Hinge pin wanted for the hip of a leg exoskeleton. It joins a plastic loop, from which the unit hangs, to a plastic knuckle, and lets the leg spread sideways.

Datum is the middle of the hinge, on its axis. The knuckle reaches 15.6 mm to each side and has a 4.8 mm bore. The loop's two cheeks run from 16 to 20 mm on each side, with 4.2 mm holes. The pin must not wander out during months of walking, yet has to come out for a new strap or loop. Neither plastic part may be strained by whatever holds it in.

Load: the unit's weight with jolts, about 65 N, shared by both cheeks. Sweat and rain reach it. 200 are needed each year.

A pressed or knurled pin would strain the plastic cheeks, and a clip groove would be small and fiddly beside a strap. I use a plain pin with a tapped hole in each end. A screw and washer at both ends overlap the cheeks and keep it in, and the screws tighten on the pin's own metal. Medium threadlocker keeps them from working loose, and still lets a key undo them.

The diameter is 4 mm, loose in all the plastic. The length is 40.5 mm, 0.5 mm more than the loop's width. A pin flush with the loop's outer faces would leave no end play: a printed loop can come out 0.3 mm wider, and the washers would then squeeze its cheeks. With this length such a loop still has 0.2 mm of play.

The threads are M2.5, 5.5 mm deep, so they pass the plane where the pin is sheared, 4.25 mm in. There 7.7 mm² of metal remains, and 65 N over two planes gives 65 / 15.4 = 4 MPa. Bending is harder on the pin. The cheeks' middles are 36 mm apart, and with the whole load midway the moment is 65 × 36 / 4 = 585 N mm. The solid section's modulus is 6.28 mm³, which gives 93 MPa; 303 yields at 190 MPa or more.

303 stainless bears the sweat and is easily turned and tapped. Both ends are alike, so the pin cannot go in the wrong way round.

The part in FreeCAD (millimetres):

```python
"""Loop pin. Its two screws tighten on its own ends, and leave the hinge free.."""

import FreeCAD as App
import Part
from FreeCAD import Vector

FITTING_W = 40
LOOP_PIN_D = 4
LOOP_PIN_L = FITTING_W + 0.5  # longer than the loop is wide, so that the washers never squeeze its cheeks
LOOP_THREAD = 5.5
PITCH = {2: 0.4, 2.5: 0.45, 3: 0.5, 4: 0.7, 8: 1}  # M8 is fine
UNDER = App.Rotation(Vector(1, 0, 0), 180)


def tapped(d, depth):
    """A blind tapped hole below z = 0, with room under the tap."""
    core, drilled = (d - PITCH[d]) / 2, depth + 2 * PITCH[d]
    thread = Part.makeCylinder(d / 2, depth, Vector(0, 0, -depth))
    return thread.fuse(Part.makeCylinder(core, drilled, Vector(0, 0, -drilled))).removeSplitter()


def loop_pin_ends():
    return [
        App.Placement(Vector(0, 0, LOOP_PIN_L / 2), App.Rotation()),
        App.Placement(Vector(0, 0, -LOOP_PIN_L / 2), UNDER),
    ]


pin = Part.makeCylinder(LOOP_PIN_D / 2, LOOP_PIN_L, Vector(0, 0, -LOOP_PIN_L / 2))
for end in loop_pin_ends():
    pin = pin.cut(tapped(2.5, LOOP_THREAD).transformed(end.toMatrix()))

result = pin
Part.show(result)
```
